Below the front windows of a dispensing cabinet, a scale carriage runs along a guide, and its cable chain lies in a trough between the sill and the guide. This cover keeps drips and dropped things from falling onto the chain between the window's sill and the carriage.

- Datum: the inner face and the top of the sill rail, a 40 mm square tube with 4 mm corner rounds, 1,140 mm long.
- The rail takes M5 screws in its inner face, 310 mm either side of its middle and 20 mm below its top.
- The carriage's upright web passes 113 mm from the rail's inner face, along the whole length. It must never touch.
- The cover stays below the rail's top, so that panes can be lifted out over it.
- It carries only its own weight and splashes of oil and solvent.
- 18 a year.

A single folded sheet does this: a flat top that reaches toward the carriage, and a flange that screws to the rail. I cut it by laser from 1.5 mm 304 stainless steel, which the solvents don't stain, and fold it once.

The top ends 108 mm from the rail, 5 mm short of the passing web. Under its own weight the free edge sags by only about 0.04 mm, so it needs no second fold. The flange is 25 mm high, and its two 6.6 mm holes leave the M5 screws some play for lining up. The top lies 6 mm below the rail's, so the bend starts under the rail's corner round and the flange sits on flat metal. At 1,134 mm the apron is 3 mm shorter than the rail at each end.

The model, in build123d:

```python
"""Apron, drawn upside down: its top face lies on z = 0 and the flange rises from it.
The rail's inner face is at y = -3, and the rail's top at z = -6."""

from build123d import *

TUBE = 40
HALF = TUBE / 2
SKIN, SKIN_R = 1.5, 1.5
LOWER_PANE_W = 1134
APRON_W, APRON_H, APRON_DROP, APRON_SCREWS = 105, 25, 6, (-310, 310)
CLEAR = {3: 3.4, 4: 4.5, 5: 5.5, 6: 6.6, 8: 9}
Y = Vector(0, 1, 0)
Z = Vector(0, 0, 1)
CUT = Mode.SUBTRACT
STANDING = (Align.CENTER, Align.CENTER, Align.MIN)


def block(x, y, z, mode=Mode.ADD):
    """A block between two values on each axis; a single value is a width about zero."""
    spans = [sorted(v) if isinstance(v, tuple) else (-v / 2, v / 2) for v in (x, y, z)]
    with Locations(tuple(low for low, _ in spans)):
        Box(*(high - low for low, high in spans), align=Align.MIN, mode=mode)


def rods(d, starts, length, way=Z, mode=Mode.ADD):
    with Locations(*[Plane(start, z_dir=way) for start in starts]):
        Cylinder(d / 2, length, align=STANDING, mode=mode)


def holes(d, starts, depth, way=Z):
    rods(d, starts, depth, way, CUT)


def flange(start, end, height, t=SKIN, r=SKIN_R):
    """Folds a flange up from the edge of a sheet that lies on z = 0, to the left of start -> end."""
    along = Vector(end) - Vector(start)
    with BuildSketch(Plane(Vector(end), x_dir=along.cross(Z), z_dir=-along)) as section:
        with Locations((0, r + t)):
            Circle(r + t)
            Circle(r, mode=CUT)
            Rectangle(r + t, r + t, align=(Align.MIN, Align.MAX), mode=Mode.INTERSECT)
        with Locations((r, r + t)):
            Rectangle(t, height - r - t, align=Align.MIN)
    extrude(section.sketch, along.length)


with BuildPart() as apron:
    block(LOWER_PANE_W, (0, APRON_W), (0, SKIN))
    flange((-LOWER_PANE_W / 2, 0), (LOWER_PANE_W / 2, 0), APRON_H)
    holes(CLEAR[6], [(x, -SKIN_R, HALF - APRON_DROP) for x in APRON_SCREWS], SKIN, -Y)

result = apron.part
```
